A battery housing goes on each side of a robot's hull, inside the track loop. Please find one shape for both sides, 100 a year in all; tooling is allowed from that number up.

Datum is the axis of the battery connector where it meets the hull's vertical face. Four M6 holes lie 115 mm ahead and behind, 35 mm above and below. The connector has a 24 mm barrel, and its flange seats 12 mm out from the hull.

The 4 kg pack slides in from outside. It reaches from 66 mm ahead to 144 mm behind, 53 mm up and down, and from 30 to 165 mm out. A door closes on a gasket 170 mm out. It hangs on an upright 4 mm pin 151 mm ahead, 171 mm out, with three knuckles at 34 mm pitch, and an M5 thumb screw holds it 163 mm behind.

The running gear leaves 163 mm ahead, 223 behind, and 67 up and down. Allow ten times the pack's weight. Mud and hosing.

One shape for both sides means the right box is the left one turned over, so I make everything symmetric about the horizontal middle plane. Then 100 a year share one injection mould. PC-ABS takes knocks and paint.

The box is 298 x 122 mm with 3.5 mm walls. It opens outward and narrows inward by 0.6 degrees, so that it leaves the mould. The pack has 1.8 mm of play all round at the mouth and 0.3 mm at its seat, so it goes in easily and ends up guided. Ribs hold it 18 mm off the floor, clear of the connector's flange.

Only four screw bosses and a ring round the connector touch the hull. Ten times the pack's weight is 392 N, 97 mm out from the hull, or 38 N m. Over 70 mm of screw spacing that pulls 270 N on each upper screw.

Four ribbed knuckles alternate with the door's three. The rear ear takes a threaded insert, since a thread in plastic would wear with every battery change.

The part in FreeCAD (millimetres):

```python
"""Side box. x points rearward, y up on the left side and down on the right, and z out from the robot's middle; the brief's datum lies at (-30, 0, 110)."""

import math
import FreeCAD as App
import Part
from FreeCAD import Vector

BOX_FRONT = -175
BOX_REAR = 123
BOX_HALF = 61
BOX_IN = 118.5
BOX_OUT = 280
BOX_WALL = 3.5
DOOR_HINGE = (-181, 281)
HINGE_SEAT = 3.9
KNUCKLE = 17
BATTERY_PORT = -30
PACK_SEAT = 140
PACK_RIBS = (-70, 10, 60)
PORT_D = 24
PACK_FRONT, PACK_REAR, PACK_HALF = -96, 114, 53  # the pack lies aft in its box, to balance the load on the robot's arm, which reaches ahead
GASKET = 1
PAD_X = 110
MOULD_DRAFT = 0.6
WALL_FILLET = 1.6
CLEARANCE = {2.9: 3.4, 3: 3.4, 4: 4.5, 4.8: 5.5, 5: 5.5, 6: 6.6, 8: 9}
SIDES = (1, -1)


def corners_of(size, at=(0, 0)):
    return [(at[0] + i * size[0] / 2, at[1] + j * size[1] / 2) for i in SIDES for j in SIDES]


def rect(x0, x1, y0, y1, z, r=0):
    if not r:
        return Part.makePolygon([Vector(x0, y0, z), Vector(x1, y0, z), Vector(x1, y1, z), Vector(x0, y1, z), Vector(x0, y0, z)])
    centres = [(x1 - r, y1 - r), (x0 + r, y1 - r), (x0 + r, y0 + r), (x1 - r, y0 + r)]
    arcs = [Part.makeCircle(r, Vector(x, y, z), Vector(0, 0, 1), 90 * i, 90 * i + 90) for i, (x, y) in enumerate(centres)]
    edges = []
    for arc, following in zip(arcs, arcs[1:] + arcs[:1]):
        edges += [arc, Part.makeLine(arc.valueAt(arc.LastParameter), following.valueAt(following.FirstParameter))]
    return Part.Wire(edges)


def slot(a, b, width, z=0):
    a, b = Vector(a[0], a[1], z), Vector(b[0], b[1], z)
    along = (b - a).normalize() * (width / 2)
    side = Vector(-along.y, along.x, 0)
    return Part.Wire([
        Part.Arc(b - side, b + along, b + side).toShape(),
        Part.LineSegment(b + side, a + side).toShape(),
        Part.Arc(a + side, a - along, a - side).toShape(),
        Part.LineSegment(a - side, b - side).toShape(),
    ])


def draft_over(depth):
    return depth * math.tan(math.radians(MOULD_DRAFT))


def drawn_rect(x0, x1, y0, y1, z0, z1, r=0):
    """A moulded pad or pocket: it narrows from z0 to z1."""
    by = draft_over(abs(z1 - z0))
    end = rect(x0 + by, x1 - by, y0 + by, y1 - by, z1, r - by if r else 0)
    return Part.makeLoft([rect(x0, x1, y0, y1, z0, r), end], True, True)


def drawn_slot(a, b, width, z0, z1):
    end = slot(a, b, width - 2 * draft_over(abs(z1 - z0)), z1)
    return Part.makeLoft([slot(a, b, width, z0), end], True, True)


def drawn_disc(d, at, z0, z1):
    depth = abs(z1 - z0)
    return Part.makeCone(d / 2, d / 2 - draft_over(depth), depth, Vector(at[0], at[1], z0), Vector(0, 0, math.copysign(1, z1 - z0)))


def parted_wall(thick, reach, x, y, z):
    """The section of a moulded wall that is thickest at the parting line."""
    half, tip = thick / 2, thick / 2 - draft_over(reach)
    points = [(tip, -reach), (half, 0), (tip, reach), (-tip, reach), (-half, 0), (-tip, -reach), (tip, -reach)]
    return Part.Face(Part.makePolygon([Vector(x, y + p[0], z + p[1]) for p in points]))


BOX_SCREWS = corners_of((230, 70), (BATTERY_PORT, 0))


def box_outline(z0, z1, by=0):
    return drawn_rect(BOX_FRONT + by, BOX_REAR - by, by - BOX_HALF, BOX_HALF - by, z0, z1, max(7 - by, 2))


def knuckles(numbers, root, parting):
    profile = Part.Face(slot(DOOR_HINGE, root, 10))
    profile.rotate(Vector(0, 0, 0), Vector(1, 0, 0), 90)
    profile.translate(Vector(0, -BOX_HALF, 0))
    row = profile.extrude(Vector(0, 2 * BOX_HALF, 0))
    places = [k * KNUCKLE + lug for k in numbers for lug in (-6.4, 0, 6.4) if abs(k * KNUCKLE + lug) < BOX_HALF - 9]
    return [row.common(parted_wall(3.6, 20, BOX_FRONT - 15, y, parting).extrude(Vector(18, 0, 0))) for y in places]


def side_box_moulding():
    floor, ear = BOX_IN + BOX_WALL, (BOX_REAR + 10, 0)
    numbers = (-3, -1, 1, 3)
    part = box_outline(BOX_OUT, BOX_IN)
    ribs = [drawn_rect(BOX_FRONT - 6, BOX_FRONT + 4, k * KNUCKLE - 2.1, k * KNUCKLE + 2.1, BOX_OUT, PACK_SEAT) for k in numbers]
    part = part.multiFuse(ribs).removeSplitter()
    part = part.multiFuse(knuckles(numbers, (BOX_FRONT, BOX_OUT - 12), BOX_OUT)).removeSplitter()
    part = part.fuse(drawn_slot((BOX_REAR - 2, 0), ear, 18, BOX_OUT, BOX_OUT - 4))
    part = part.fuse(drawn_disc(13, ear, BOX_OUT - 4, BOX_OUT - 12))
    part = part.fuse(Part.makeCylinder(6.5, GASKET, Vector(ear[0], ear[1], BOX_OUT))).removeSplitter()
    part = part.cut(box_outline(BOX_OUT, floor, BOX_WALL)).removeSplitter()

    # guides and stops of the pack
    top = BOX_OUT - 8
    guides = [drawn_rect(x - 2.1, x + 2.1, 2 - BOX_HALF, BOX_HALF - 2, floor, top) for x in PACK_RIBS]
    guides += [drawn_rect(a, b, -2.1, 2.1, floor, top) for a, b in ((BOX_FRONT + 2, PACK_FRONT + 4), (BOX_REAR - 20, BOX_REAR - 2))]
    part = part.multiFuse(guides).removeSplitter()
    inside_corners = []
    for edge in part.Edges:
        heights = [v.Z for v in edge.Vertexes]
        if abs(min(heights) - floor) > 0.01:
            continue
        c = edge.CenterOfMass
        at_wall = abs(c.y) > BOX_HALF - 10 or c.x < BOX_FRONT + 10 or c.x > BOX_REAR - 10
        # the foot of every wall and guide, and the upright corners between guides and walls
        if abs(max(heights) - floor) < 0.01 or (abs(max(heights) - top) < 0.01 and at_wall):
            inside_corners.append(edge)
    part = part.makeFillet(WALL_FILLET, inside_corners)
    part = part.cut(drawn_rect(PACK_FRONT - 1.8, PACK_REAR + 1.8, -PACK_HALF - 1.8, PACK_HALF + 1.8, BOX_OUT, PACK_SEAT)).removeSplitter()

    pads = [drawn_disc(16, at, BOX_IN, PAD_X) for at in BOX_SCREWS] + [drawn_disc(33, (BATTERY_PORT, 0), BOX_IN, PAD_X)]
    part = part.multiFuse(pads).removeSplitter()
    roots = [e for e in part.Edges if e.isClosed() and e.Vertexes and all(abs(v.Z - BOX_IN) < 0.01 for v in e.Vertexes)]
    part = part.makeFillet(WALL_FILLET, roots)
    part = part.cut(drawn_disc(PORT_D + 1.4, (BATTERY_PORT, 0), PAD_X, floor))  # the O-ring on the connector's barrel passes freely
    part = part.cut(Part.makeCylinder(3, 12 + GASKET, Vector(ear[0], ear[1], BOX_OUT - 12)))
    for x, y in BOX_SCREWS:
        part = part.cut(Part.makeCylinder(CLEARANCE[6] / 2, 13.6, Vector(x, y, PAD_X)))
    return part.removeSplitter()


moulding = side_box_moulding()
d = HINGE_SEAT

result = moulding.cut(Part.makeCylinder(d / 2, 2 * BOX_HALF, Vector(DOOR_HINGE[0], -BOX_HALF, DOOR_HINGE[1]), Vector(0, 1, 0))).removeSplitter()
Part.show(result)
```
